The torque of a tapping clutch is set by screwing a ring against its disc springs, and this is that ring. It runs in an M29 × 0.75 thread that extends from 17.6 to 20.2 mm in front of the chuck face. Its rear face meets the springs' 27 mm rim at 16.7 in the normal setting, and a shoulder bored 27.5 stops it at 16.3. The load is up to 1,620 N. A 19 mm nose turns inside it. The user turns it from the front with a face spanner that has two 2 mm pins, 24 mm apart. A radial wire leg, 0.9 mm thick, comes through the thread wall at 17.8 and reaches in to 13.25 mm off the axis. It must lock the ring every 45 degrees, at any depth. Make 3,000 a year.

Locking at any depth decides the shape: eight notches run the ring's full length, so the wire leg finds one wherever the ring stands. They are 2 mm wide, with round bottoms at 24.5 mm diameter. The leg's end thus stays between straight walls.

The ring is 4.1 mm long. It fills the whole 2.6 mm of housing thread, about 3.5 turns, and still shows 0.6 mm in front in the normal setting. The two spanner holes lie midway between notches, where the most metal surrounds them. They are 2.2 mm wide, because holes of 2 mm would leave the spanner's 2 mm pins no clearance. A bore of 19.4 mm clears the turning nose by 0.2 mm all round.

It is turned from 42CrMo4 bar sold tempered, which is strong enough for the thread and needs no hardening that could distort it. Notches and holes are cut before the thread, so the threading tool clears their burrs from the thread. It pushes small new ones into the notches, and these are brushed off afterwards. Chamfers of 0.5 mm start the thread at both ends.

CAD program (build123d, mm):

```python
"""Setting ring."""

from build123d import *

EDGE = 0.3
THREAD_D = 29
PRESSURE_END = 8.3
PAIRS = 4
DISC_T = 0.8
DISC_CONE, DISC_PRELOAD = 0.7, 0.2  # cone height of a free disc spring, and how far each pair is pressed flat in the normal setting
PAIR_H = 2 * DISC_T + DISC_CONE - DISC_PRELOAD
RING_Z, RING_END, RING_BORE_D, RING_EDGE = PRESSURE_END + PAIRS * PAIR_H, 20.8, 19.4, 0.5
NOTCHES, NOTCH_W, NOTCH_ROOT_D, NOTCH_ANGLE = 8, 2, 24.5, -39
HALF_STEP = 180 / NOTCHES
SPANNER_D, SPANNER_CIRCLE, SPANNER_ANGLE = 2.2, 24, NOTCH_ANGLE - HALF_STEP  # holes for 2 mm pins, with 0.2 mm of clearance


def outline(*corners):
    """Half section of a turned piece, from (diameter, z) corners."""
    return Polygon(*[(d / 2, z) for d, z in corners], align=None)


def corners(sketch, *places):
    """The corners of a half section at these (diameter, z)."""
    return [sketch.vertices().sort_by_distance((d / 2, z, 0))[0] for d, z in places]


with BuildPart() as ring:
    with BuildSketch(Plane.XZ) as section:
        outline((RING_BORE_D, RING_Z), (THREAD_D, RING_Z), (THREAD_D, RING_END), (RING_BORE_D, RING_END))
        chamfer(corners(section, (THREAD_D, RING_Z), (THREAD_D, RING_END)), RING_EDGE)
        chamfer(corners(section, (RING_BORE_D, RING_END)), EDGE)
    revolve(axis=Axis.Z)
    with BuildSketch(Plane.XY.offset(RING_Z)):
        with PolarLocations(THREAD_D / 2, NOTCHES, NOTCH_ANGLE):
            SlotOverall(THREAD_D - NOTCH_ROOT_D, NOTCH_W)
        with PolarLocations(SPANNER_CIRCLE / 2, 2, SPANNER_ANGLE):
            Circle(SPANNER_D / 2)
    extrude(amount=RING_END - RING_Z, mode=Mode.SUBTRACT)

result = ring.part
```
